Lead engineer's note for the wrist: a short shaft on the tilting axis takes torque from a crown wheel in the fork and hands it to a mitre gear in the tilting body. It is also one of the two pivots on which that body hangs.

Distances are along the tilting axis from the wrist centre:

- mitre gear, 12 mm bore, 4 × 8 mm key: 11 to 19.5, then a 0.5 mm shim
- ball bearing, 25 mm bore, in the tilting body: 20 to 27
- washer between the two bearings' inner rings: 27 to 28
- ball bearing, 25 mm bore, in the fork: 28 to 35
- spacer between that bearing's inner ring and the crown wheel: 35 to 43
- crown wheel, 25 mm bore, 6 × 10 mm key: 43 to 53.5; it pushes outward
- ball bearing, 10 mm bore, in the outer cap: 56 to 64

Torque peaks at 16 N m. All parts except the last bearing go on from the inner end. We need 1,500 a year.

Since nearly everything goes on from the inner end, the diameters rise outward: 12 mm for the mitre gear, then one 25 mm seat from 20 to 53.5 mm for both bearings and the crown wheel, then a 30 mm collar. The collar takes the wheel's outward push.

Beyond it a 14 mm shoulder touches only the inner ring of the small bearing, and a 10 mm journal ends at 63 mm, inside that bearing.

The weakest place is the 12 mm end. Its keyseat is 2.5 mm deep and leaves 9.5 mm. Taken as a 9.5 mm round, it sees 16 × 16,000 / (π × 9.5³) = 95 MPa of shear at peak. The mitre gear overhangs its bearing, so it bends this end too. The middle of its teeth lies 13.4 mm from the shaft's axis and 6.6 mm from the 25 mm seat, so 16,000 / 13.4 = 1,194 N bends the end by 7.9 N m, which adds 32 × 7,900 / (π × 9.5³) = 94 MPa. Together that is √(94² + 3 × 95²) = 190 MPa, which tempered 42CrMo4 carries easily.

The shaft is turned from tempered bar, so no hardening distorts it afterwards. The keyseats are milled and the seats ground. Both keyseats lie on the same side.

CAD program (build123d, mm):

```python
"""Cross shaft."""

from collections import namedtuple
from math import acos, atan2, copysign, cos, degrees, dist, pi, radians, sin, tan
from build123d import *

Key = namedtuple("Key", "width length middle shaft run_out", defaults=[0])  # DIN 6885 A; run_out: the seat is open toward that end
Turned = namedtuple("Turned", "outside inside gear key", defaults=[(), None, None])  # steps (diameter or (from, to), start, end, FIT)
FIT = True  # a seat that is finished to its fit, and ground on shafts and gears


def polar(radius, angle, centre=(0, 0)):
    return centre[0] + radius * cos(radians(angle)), centre[1] + radius * sin(radians(angle))


LEAD_IN = 0.5
SNUG = 0.02  # a lighter press, for small or thin hubs and for rings that must stay put
SEAT = 0.01  # a shaft is this much over the bore of its bearing, k5; most outer rings are a push fit, H7
BACKLASH = 0.01  # off the teeth of each gear; gears on fixed centres are sorted by tooth thickness, and paired to their bores
DRILL_POINT, JIG_POINT, COLLAR_MILL = 140, 118, 20
PITCH = {2.5: 0.45, 3: 0.5, 4: 0.7, 5: 0.8, 6: 1, 8: 1.25, 10: 1.5}
KEY_DEPTH = {2: (1.2, 1), 3: (1.8, 1.4), 4: (2.5, 1.8), 5: (3, 2.3), 6: (3.5, 2.8), 8: (4, 3.3)}  # in the shaft, in the hub
CROWN_BACK = 53.5
CROWN_KEY = Key(6, 10, 48.2, 25)
MITRE_KEY = Key(4, 8, 15.3, 12, -1)
CROSS_SHAFT = Turned([(12 + SNUG, 11, 20, FIT), (25 + SEAT, 20, CROWN_BACK, FIT), (30, CROWN_BACK, 55), (14, 55, 56), (10 + SEAT, 56, 63, FIT)])


def arcs_of(plan, inset=0.0, least=1.0):
    """The corners of a plan, moved inward: centre, signed radius, and the directions of the outward normal before and after."""
    normals = [atan2(b[1] - a[1], b[0] - a[0]) - acos((a[2] - b[2]) / dist(a[:2], b[:2])) for a, b in zip(plan, plan[1:] + plan[:1])]
    for (x, y, r), before, after in zip(plan, normals[-1:] + normals[:-1], normals):
        sweep = (after - before) % (2 * pi) if r > 0 else -((before - after) % (2 * pi))
        radius = max(r - inset, least) if r > 0 else r - inset
        yield polar((r - inset - radius) / cos(sweep / 2), degrees(before + sweep / 2), (x, y)), radius, degrees(before), degrees(before + sweep)


def outline(plan, z=0.0, inset=0.0, least=1.0):
    if len(plan) == 1:
        return Wire.make_circle(plan[0][2] - inset, Plane((*plan[0][:2], z)))
    bends = [[(*polar(r, angle, centre), z) for angle in (a, (a + b) / 2, b)] for centre, r, a, b in arcs_of(plan, inset, least)]
    return Wire([edge for bend, following in zip(bends, bends[1:] + bends[:1]) for edge in (Edge.make_three_point_arc(*bend), Edge.make_line(bend[2], following[0]))])


def prism(plan, start, end, inset=0.0):
    return Solid.extrude(Face(outline(plan, start, inset)), (0, 0, end - start))


def revolved(profile):
    return Solid.revolve(Face(Wire.make_polygon([(r, 0, z) for r, z in profile])), 360, Axis.Z)


def flank(steps, way, stock=0.0):
    """The (radius, z) points along the outside (way 1) or inside (way -1) of a turned piece, with a lead-in on every outer corner."""
    spans = [(*[v / 2 + way * stock * len(fit) for v in (d if isinstance(d, tuple) else (d, d))], a, b, stock * len(fit)) for d, a, b, *fit in steps]
    points = []
    for k, (first, last, a, b, extra) in enumerate(spans):
        rise = way * (first - spans[k - 1][1]) if k else 9
        fall = way * (last - spans[k + 1][0]) if k + 1 < len(spans) else 9
        lead = (LEAD_IN if first > 10 else 0.3) + extra
        points += [(first - way * lead, a), (first, a + lead)] if rise > 0.7 and first == last else [(first, a)]
        points += [(last, b - lead), (last - way * lead, b)] if fall > 0.7 and first == last else [(last, b)]
    return points


def bore_flank(piece, stock=0.0):
    """The inside of a turned piece from end to end; where it is solid this is the axis."""
    start, end = piece.outside[0][1], piece.outside[-1][2]
    if not piece.inside:
        return [(0, start), (0, end)]
    points = flank(piece.inside, -1, stock)
    if points[0][1] > start:
        points[:2] = [(0, start), (0, points[0][1]), (points[1][0], points[0][1])]
    if points[-1][1] < end:
        points[-2:] = [(points[-2][0], points[-1][1]), (0, points[-1][1]), (0, end)]
    return points


def tooth_gaps(gear):
    """What the hob takes out of a blank: 20 degree involute teeth, one of them on +x."""
    m, count, start, end, shift = gear
    pitch = m * count / 2
    base, root, tip = pitch * cos(radians(20)), pitch - m * (1.25 - shift), pitch + m * (1.05 + shift)

    def involute(r):
        return tan(angle := acos(min(1, base / r))) - angle

    def half(r):
        return degrees((m * (pi / 2 + 2 * shift * tan(radians(20))) - BACKLASH) / (2 * pitch) + involute(pitch) - involute(r))

    foot = max(base, root)
    radii = [foot, foot + 0.4 * (tip - foot), tip]
    left, right = [polar(r, half(r)) for r in radii], [polar(r, 360 / count - half(r)) for r in radii]
    floor = [left[0], *([polar(root, half(foot)), polar(root, 360 / count - half(foot))] if base > root else []), right[0]]
    mouth = [left[2], polar(tip + m, 180 / count), right[2]]
    edges = [Edge.make_three_point_arc(*left), Edge.make_three_point_arc(*right), *[Edge.make_line(a, b) for line in (floor, mouth) for a, b in zip(line, line[1:])]]
    gap = Solid.extrude(Face(Wire(edges)), (0, 0, end - start))
    return [Location((0, 0, start), (0, 0, 360 * k / count)) * gap for k in range(count)]


def keyseat(key):
    """The pocket for a parallel key on the +x side of a shaft."""
    reach = (key.length - key.width) / 2
    ends = [(0, key.middle + way * (reach + key.width / 2 * (key.run_out == way)), key.width / 2) for way in (-1, 1)]
    return Plane.YZ * prism(ends, key.shaft / 2 - KEY_DEPTH[key.width][0], key.shaft / 2 + 1)


def keyway(key, start, end):
    return Solid.make_box(key.shaft / 2 + KEY_DEPTH[key.width][1], key.width, end - start, Plane((0, -key.width / 2, start)))


def spot_in(side, point, level):
    """A point of a cut in the piece's coordinates."""
    k = "XYZ".index(side[1])
    return Vector(*point[:k], level, *point[k:2])


def toward(side):
    return spot_in(side, (0, 0), int(side[0] + "1"))


def drilling(cut):
    """Diameter and full depth of the hole that is drilled for a cut."""
    depth = abs(cut.top - cut.floor)
    if cut.kind == "tap":
        pitch = cut.pitch or PITCH[cut.d]
        return round(cut.d - pitch + 0.01, 1), depth + 2.5 * pitch
    return (round(cut.d - 0.2, 1), depth + 1) if cut.kind == "dowel" else (cut.d, depth)


def machining(cut):
    """What one cut takes away."""
    depth, up, r = abs(cut.top - cut.floor), toward(cut.side), cut.d / 2
    if cut.kind == "face":
        return [Solid.make_cylinder(1000, 60, Plane(spot_in(cut.side, (0, 0), cut.floor), z_dir=up))]
    if cut.kind == "pocket":
        return [{"X": Plane.YZ, "Z": Plane.XY}[cut.side[1]] * prism(cut.at, cut.floor, cut.top + copysign(0.5, cut.top - cut.floor))]
    if cut.kind == "collar":
        return [Pos(*point) * revolved([(r, cut.top), (r + COLLAR_MILL, cut.top), (r + COLLAR_MILL, cut.floor), (r, cut.floor)]) for point in cut.at]
    if cut.kind in ("recess", "spot"):
        profile = [(r, 15), (r, -depth), (0, -depth)]
    elif cut.kind == "seat":
        profile = [(r + LEAD_IN, 0), (r, -LEAD_IN), (r, -depth), (0, -depth)]
    else:
        drill, deep = drilling(cut)
        mouth = {"hole": [(r, 0)], "jig": [(r, 0)], "jig dowel": [(r, 0)], "sink": [(2 * r, 0), (r, -r)]}.get(cut.kind, [(r, 0), (r, -depth), (drill / 2, -depth)])
        profile = mouth + [(drill / 2, -deep), (0, -deep - drill / 2 / tan(radians(JIG_POINT if "jig" in cut.kind else DRILL_POINT) / 2))]
    tool = revolved([(0, profile[0][1]), *profile])
    return [Plane(spot_in(cut.side, point, cut.top), z_dir=up) * tool for point in cut.at]


sizes = CROSS_SHAFT
cuts = ()
keys = [MITRE_KEY, CROWN_KEY]

with BuildPart() as piece:
    with BuildSketch(Plane.XZ):
        Polygon(*flank(sizes.outside, 1), *reversed(bore_flank(sizes)), align=None)
    revolve(axis=Axis.Z)
    if sizes.key:
        add(keyway(sizes.key, sizes.outside[0][1], sizes.outside[-1][2]) if sizes.inside else keyseat(sizes.key), mode=Mode.SUBTRACT)
    for key in keys:
        add(keyseat(key), mode=Mode.SUBTRACT)
    for cut in cuts:
        add(machining(cut), mode=Mode.SUBTRACT)
    if sizes.gear:
        add(tooth_gaps(sizes.gear), mode=Mode.SUBTRACT)

result = piece.part
```
